- Job: in a robot's wrist, fill the gap between a ball bearing's inner ring and the shoulder behind it, so that two opposed bearings are preloaded with about 300 N.
- Bearing: 30 × 42 × 7 mm. At its face the inner ring is about 33.8 mm across; the outer ring starts at 38.6 mm and turns.
- Journal: 30.008 mm. The shoulder is flat out to 34 mm.
- Gap: nominally 0.5 mm, but it varies with the sum of several parts' tolerances.
- The preload takes 0.06 mm of squeeze in all, shared equally between the two sides of the wrist.
- Load: up to about 800 N along the axis when the arm is thrown. No sliding. Grease all round.
- 1,500 a year.

The gap differs from wrist to wrist, while the squeeze wanted on this side is only 0.03 mm. No fixed thickness can hit that, so I make a plain ring that is ground to each measured stack. The nominal thickness is 0.5 + 0.03 = 0.53 mm.

It is laser-cut from hard spring steel strip, tumbled to take off the burr, and ground on both faces. Hard strip grinds flat and doesn't bed in under load.

The bore is 30.2 mm, which slips over the journal with about 0.1 mm a side. The outside is 34 mm. That covers the inner ring's face and the flat of the shoulder, and stays 2.3 mm a side clear of the turning outer ring. Inside its chamfers the bearing's ring bears on about 130 mm², so 800 N makes 6 MPa, which the steel doesn't notice.

CAD program (FreeCAD, mm):

```python
"""Right preload shim."""

import FreeCAD as App
import Part
from FreeCAD import Vector

BEARING_6806_BORE = 30
SHIM_ROOM, BEND_PRELOAD = 0.5, 0.06
bore = BEARING_6806_BORE + 0.2
outside = 34
width = SHIM_ROOM + BEND_PRELOAD / 2

tube = Part.makeCylinder(outside / 2, width)
tube = tube.cut(Part.makeCylinder(bore / 2, width + 2, Vector(0, 0, -1)))

result = tube
Part.show(result)
```
